A gearmotor is mounted on the inner side of a hollow post, 25.4 mm square, and its 12.7 mm shaft passes through the post to a chain sprocket. Design the block that supports the shaft outside the post.

Measure out from the post's outer face, and up and down from the shaft. The chain pulls with up to 175 N at 45.9 mm out. The sprocket's hub begins at 25.6 mm. The gearmotor's face is on the post's far side, 25.4 mm in.

Two M5 screws, 17.5 mm above and below the shaft, come from outside through the block and slots in the post into the gearmotor. Their heads are 5 mm high. Block and motor slide together by 6 mm to tension the chain.

A stock bronze bush runs on the shaft: 15.875 mm outside, 12.7 mm long including a 1.6 mm flange. The robot has two such drives, and we build one robot.

Without support the chain would pull on a lever of 71 mm from the gearmotor's face, 12.5 N m. A bush near the block's outer side cuts that to 31.5 mm, or 5.5 N m.

Stock flat bar of 19.05 x 25.4 mm suits both limits. Its width equals the post's, so it bears on the whole face. Its thickness plus the screw heads makes 24 mm, which leaves 1.5 mm to the sprocket's hub.

I saw it to 50 mm, which leaves 4.7 mm of metal beyond each 5.5 mm screw hole. The middle bore is reamed to 15.875 mm for a press fit, with a 0.4 mm lead-in on the side where the bush enters. Drilling all three holes in one jig centres the bore between the screws, whose 0.5 mm of play lets the bush settle on the shaft.

6061-T6 bar machines cleanly and holds the press fit.

The model, in build123d:

```python
"""Steady block. The origin is the block's middle, on the shaft's axis: x runs outward, with the post's outer face at x = -9.525, and z runs up."""

import math
from build123d import *

SIDES = (-1, 1)
LOW = (Align.CENTER, Align.CENTER, Align.MIN)
CUT = Mode.SUBTRACT
TUBE = 25.4
M5_HOLE = 5.5
LEAD_IN = 0.4
P60_SCREWS = 35
STEADY, BUSH = (19.05, TUBE, 50), (15.875, 12.7, 19)  # a block that carries the gearmotor's shaft outside the post; its bush's seat, length, flange


def polar(r, angle):
    return Vector(r * math.cos(math.radians(angle)), r * math.sin(math.radians(angle)))


def cross_hole(d, z, r0, r1, angle=0):
    """A hole square to z, from r0 to r1 off the axis."""
    with Locations(Plane(polar(r0, angle) + (0, 0, z), z_dir=polar(1, angle))):
        Cylinder(d / 2, r1 - r0, align=LOW, mode=CUT)


with BuildPart() as steady:
    Box(*STEADY)
    with Locations(Plane.YZ.offset(STEADY[0] / 2)):
        CounterSinkHole(BUSH[0] / 2, BUSH[0] / 2 + LEAD_IN, counter_sink_angle=90)
    for s in SIDES:
        cross_hole(M5_HOLE, s * P60_SCREWS / 2, -STEADY[0], STEADY[0])

result = steady.part
```
